One opening in the side of a vacuum chamber has two uses: a KF40 connection for later instruments, and the way in for air when the chamber is vented.
- Datum: the chamber's upright axis. The wall is round there, 250 mm inside radius and 6 mm thick, of 304L. The port runs level and straight out from it.
- The KF40 face (ISO 2861) is 378 mm from the axis. A blank closes it for now.
- A vent pipe of 20 mm outside diameter comes up from below, square to the port, with its centre 297 mm from the axis.
- Vent valve and filter hang on that pipe, about 0.5 kg.
- Pressure inside goes from below 1e-3 Pa to one atmosphere at each venting.
- The joint to the wall is made from inside the chamber.
- Every joint has to be leak-tested, so keep them few.
- Yearly need: 20.

Flange and tube are turned as one piece from 304L hollow bar. A flange welded on a tube would add a seam to leak-test.

- **Flange end.** Standard KF40: 55 mm across, with a 41.2 mm recess for the centring ring and a 15° back for the clamp.
- **Tube.** 42 mm outside, 38 mm inside. The 2 mm wall sees 0.1 x 21 / 2 = 1 MPa from the outside air, and the vent valve's 5 N is slight.
- **Length, 130 mm.** The tube ends 248 mm from the chamber's axis. At its sides the wall's inner face is √(250² - 21²) = 249.1 mm away, so a square-cut end stands at least 1 mm inside all round, ready for the inner weld.
- **Vent hole.** A 20.2 mm hole is milled 81 mm behind the flange face, where the pipe comes up. It goes through the lower wall only; the upper one stays whole. A 20 mm hole would be no wider than the pipe, which might not go in; 0.2 mm of play lets it enter for welding.

CAD program (FreeCAD, mm):

```python
"""Service port. The origin is the middle of the KF40 face, 378 from the chamber's axis; z points away from that axis, y up."""

import FreeCAD as App
import Part
from FreeCAD import Vector
from math import radians, tan

KF = {16: (30, 17.2, 20, 16, 40), 40: (55, 41.2, 42, 38, 65)}
KF_RIM = 3
KF_SLOPE = tan(radians(15))
PORT_MOUTH = 248
SERVICE_FACE = 378
VENT_R = 297
WELD_PLAY = 0.2  # the vent hole is so much wider than the pipe that is welded into it


def kf_stub(size, length):
    """A KF flange that looks along z, with its tube behind it, not yet bored."""
    outside, recess, tube, _, _ = KF[size]
    back = KF_RIM + (outside - tube) / 2 * KF_SLOPE
    rim = Part.makeCylinder(outside / 2, KF_RIM, Vector(0, 0, -KF_RIM))
    slope = Part.makeCone(tube / 2, outside / 2, back - KF_RIM, Vector(0, 0, -back))
    pipe = Part.makeCylinder(tube / 2, length - back, Vector(0, 0, -length))
    stub = rim.multiFuse([slope, pipe]).removeSplitter()
    return stub.cut(Part.makeCylinder(recess / 2, 2.5, Vector(0, 0, -2.5)))


length = SERVICE_FACE - PORT_MOUTH
port = kf_stub(40, length)
port = port.cut(Part.makeCylinder(KF[40][3] / 2, length, Vector(0, 0, -length)))
port = port.cut(Part.makeCylinder((KF[16][2] + WELD_PLAY) / 2, 30, Vector(0, 0, VENT_R - SERVICE_FACE), Vector(0, -1, 0)))

result = port
Part.show(result)
```
